Behind the left air inlet of a drying oven, this part gathers room air from a slotted cover plate and leads it, at up to about 9 m³/h, through an adjustable damper into a tube. The cover, 178 mm across, is held by four 4.2 mm screws, evenly spaced on a radius of 82 mm with one straight toward the oven's rear, over a 153 mm hole in the side panel, and the part is clamped between the two. The damper, a flat brass disc of 100 mm, turns on a 6 mm stem, which runs on the cover's axis to a nut behind the seat, and is pressed with 10 N on a seat 16 mm behind the cover's back; its opening is 25 mm wide, centred 32 mm toward the oven's rear when fully open, and the tube, 38 mm outside and 35.6 mm inside, starts on that same centre behind the seat. Yearly need: 600.

The part is a shallow round cup whose floor is the damper's seat. At 600 a year a drawing tool isn't worthwhile, so it is spun from 0.8 mm stainless steel 304, to which the tube can be welded.

The 178 mm flange matches the cover and laps the panel's hole by 12.5 mm all round. It has four 4.5 mm screw holes. The cup's bore is 148 mm, which puts its outside at 149.6 mm and leaves 1.7 mm to the edge of the hole.

The floor lies 16 mm down. Its inner corner radius of 5 mm leaves a flat 138 mm across, so the 100 mm disc never rides up the curve.

The port is 25 mm, the same as the damper's opening, and sits 5.3 mm inside the tube's bore all round. So port and disc do the metering, not the tube: 9 m³/h through 491 mm² is 5 m/s. A 6.2 mm hole in the centre guides the stem.

The model, in FreeCAD:

```python
"""Inlet cup."""

import math
import FreeCAD as App
import Part
from FreeCAD import Vector

CLEAR = {3: 3.4, 4: 4.5, 5: 5.5, 6: 6.6, 8: 9}  # ISO 273, medium
VENT_D = 178
VENT_SCREW_R, VENT_SCREW_COUNT = 82, 4
CUP_BORE = 148
CUP_H = 16
CUP_T = 0.8
CUP_RADII = (5, 1.6)
PORT_AT = 32
PORT_D = 25
DAMPER_BORE = 6.2

UP = Vector(0, 0, 1)


def polar(r, angle):
    """A point of the section, which stands in the XZ plane."""
    a = math.radians(angle)
    return Vector(r * math.cos(a), 0, r * math.sin(a))


def arc(centre, r, start, end):
    return Part.Arc(*[centre + polar(r, a) for a in (start, (start + end) / 2, end)]).toShape()


def drill(piece, places, d):
    """Holes through the piece, one at each place."""
    depth = CUP_H + CUP_T
    return piece.cut([Part.makeCylinder(d / 2, depth + 2, p - UP * (depth + 1)) for p in places])


def metering_cup(port):
    """Its flange lies under the vent's plate; it gathers the slots' air into the port, behind which the tube is welded."""
    floor, flange = CUP_RADII
    rim = VENT_D / 2
    wall = CUP_BORE / 2
    low = Vector(wall - floor, 0, floor - CUP_H)
    high = Vector(wall + CUP_T + flange, 0, -CUP_T - flange)

    # inner side from the rim to the axis, then the outer side back
    bends = [
        arc(high, flange + CUP_T, 90, 180),
        arc(low, floor, 0, -90),
        arc(low, floor + CUP_T, -90, 0),
        arc(high, flange, 180, 90),
    ]
    inner_high, inner_low, outer_low, outer_high = bends
    section = Part.Wire([
        Part.makeLine(Vector(rim, 0, 0), high + polar(flange + CUP_T, 90)),
        inner_high,
        Part.makeLine(high + polar(flange + CUP_T, 180), low + polar(floor, 0)),
        inner_low,
        Part.makeLine(low + polar(floor, -90), Vector(0, 0, -CUP_H)),
        Part.makeLine(Vector(0, 0, -CUP_H), Vector(0, 0, -CUP_H - CUP_T)),
        Part.makeLine(Vector(0, 0, -CUP_H - CUP_T), low + polar(floor + CUP_T, -90)),
        outer_low,
        Part.makeLine(low + polar(floor + CUP_T, 0), high + polar(flange, 180)),
        outer_high,
        Part.makeLine(high + polar(flange, 90), Vector(rim, 0, -CUP_T)),
        Part.makeLine(Vector(rim, 0, -CUP_T), Vector(rim, 0, 0)),
    ])
    cup = Part.makeSolid(Part.Face(section).revolve(Vector(0, 0, 0), UP, 360))

    cup = drill(cup, [Vector(-PORT_AT, 0, 0)], port)
    turns = [App.Rotation(UP, 360 * k / VENT_SCREW_COUNT) for k in range(VENT_SCREW_COUNT)]
    return drill(cup, [t.multVec(Vector(VENT_SCREW_R, 0, 0)) for t in turns], CLEAR[4])


cup = metering_cup(PORT_D)
cup = drill(cup, [Vector(0, 0, 0)], DAMPER_BORE)

result = cup
Part.show(result)
```
